Your part joins a landing leg to the underside of a drone's frame, on the left. The datum is the point where the leg's axis meets the flat floor.

From there the leg runs down, leaning 12° outboard and 4° aft. It is an aluminium tube, 22 mm outside and 19.6 mm inside, whose top must stop 8 mm short of the datum, measured along its axis. It will be bonded in and secured by one 4 mm blind rivet from the outboard side, 32 mm down the axis.

The floor has four bosses for 4.8 × 19 mm tapping screws, at 14 mm to each side and 22 mm fore and aft, each with a hole 16 mm deep.

In a hard landing the leg's foot, 100 mm outboard and 34 mm aft of the datum, pushes up with 530 N. Weather, chemicals and washing are daily fare. Quantity: 20,000 a year.

The landing load tries to lever the part off the floor. About the flange's outboard edge, 530 N × 79 mm is held by the two inboard screws at 35 mm: some 600 N each, and more in the forward one, which long tapping screws in plastic can take.

I mould it in glass-filled nylon, because a slanted socket on a level flange then comes out in one piece. The mould opens along the leg's axis, and the flange is formed at the slant.

The flange is 42 × 60 mm and 4 mm thick, which leaves each screw 15 mm of thread. The barrel runs 46 mm down the leg, and its wall thins from about 3.3 mm at the stop to 2.3 mm at the mouth. Its bore starts at 22.1 mm and widens by 0.6° per side for release; the adhesive fills that gap. A step to 19.4 mm stops the tube.

Four gussets, 2.5 mm thick, tie the barrel to the flange's ends, two at each, and a 2 mm fillet rounds its root. The screw and rivet holes are drilled.

The model, in CadQuery:

```python
"""Left leg socket. The origin is the datum; z runs up the leg's axis, x points outboard and y aft, so the floor lies aslant."""

import math
import cadquery as cq

FAR = 400  # reach of a cut that passes through everything
DRAFT = 1
CORE_DRAFT = 0.6
CLEAR_48 = 5.3
RIVET_HOLE = 4.1
SPLAY, RAKE = 12, 4
LEG_D = 22
LEG_SOCKET, LEG_FLANGE, LEG_STOP, LEG_RIVET = 46, 4, 8, 32
HIP_W, HIP_L, GUSSET_X, GUSSET_H = 42, 60, 4, 30
LEG_SCREWS = [(x, y) for x in (-14, 14) for y in (-22, 22)]


def tan(degrees):
    return math.tan(math.radians(degrees))


def both(*half):
    """Corners of one side, and their mirror images."""
    return [*half, *[(-u, v) for u, v in half[::-1]]]


def peg(d, z0, z1, taper):
    """A round boss, d across at z0; it narrows toward z1."""
    high = abs(z1 - z0)
    direction = cq.Vector(0, 0, 1)
    radii = (d / 2, d / 2 - high * tan(taper))
    if z1 < z0:
        radii = radii[::-1]
    return cq.Workplane(
        obj=cq.Solid.makeCone(*radii, high, cq.Vector(0, 0, min(z0, z1)), direction)
    )


def hip_plane(side):
    """The frame's floor, seen from the top of a leg."""
    origin = (0, 0, 0)
    return cq.Plane(
        cq.Location(origin, (1, 0, 0), -RAKE) * cq.Location(origin, (0, 1, 0), side * SPLAY)
    )


def make_left_leg_socket(machined=True):
    floor = hip_plane(1)

    gussets = cq.Workplane("XY")
    root = 2.5 / 2
    tip = root - (GUSSET_H + 4) * tan(CORE_DRAFT)
    for x in (-GUSSET_X, GUSSET_X):
        gussets = gussets.add(
            cq.Workplane("XZ", origin=(x, 0, 0))
            .polyline(both((root, 4), (tip, -GUSSET_H)))
            .close()
            .extrude(HIP_L / 2, both=True)
        )
    gussets = gussets.combine()
    gussets = gussets.intersect(
        cq.Workplane("YZ")
        .polyline(both((HIP_L / 2 - 1.5, 4), (HIP_L / 2 - 2, -6), (LEG_D / 2, -GUSSET_H)))
        .close()
        .extrude(FAR, both=True)
    )

    socket = (
        cq.Workplane(cq.Plane((0, 0, 10), (1, 0, 0), (0, 0, -1)))
        .placeSketch(cq.Sketch().rect(HIP_W, HIP_L).vertices().fillet(7))
        .extrude(26, taper=DRAFT)
    )
    socket = socket.intersect(
        cq.Workplane(floor).workplane(offset=-LEG_FLANGE).rect(FAR, FAR).extrude(FAR)
    )
    socket = socket.union(peg(LEG_D + 7.4, 10, -LEG_SOCKET, DRAFT))
    underside = socket.faces(cq.selectors.ParallelDirSelector(floor.zDir)).val()
    socket = socket.newObject(underside.innerWires()[0].Edges()).fillet(2)

    socket = socket.union(gussets)
    socket = socket.intersect(cq.Workplane(floor).rect(FAR, FAR).extrude(-FAR))
    socket = socket.cut(peg(LEG_D + 0.1, -LEG_STOP, -LEG_SOCKET, -CORE_DRAFT))
    socket = socket.cut(peg(LEG_D - 2.6, -LEG_STOP, 12, -4))

    if machined:
        socket = socket.cut(
            cq.Workplane(floor)
            .workplane(offset=1)
            .pushPoints(LEG_SCREWS)
            .circle(CLEAR_48 / 2)
            .extrude(-LEG_FLANGE - 2)
        )
        socket = socket.cut(
            cq.Workplane("YZ").center(0, -LEG_RIVET).circle(RIVET_HOLE / 2).extrude(LEG_D)
        )
    return socket


result = make_left_leg_socket()
```
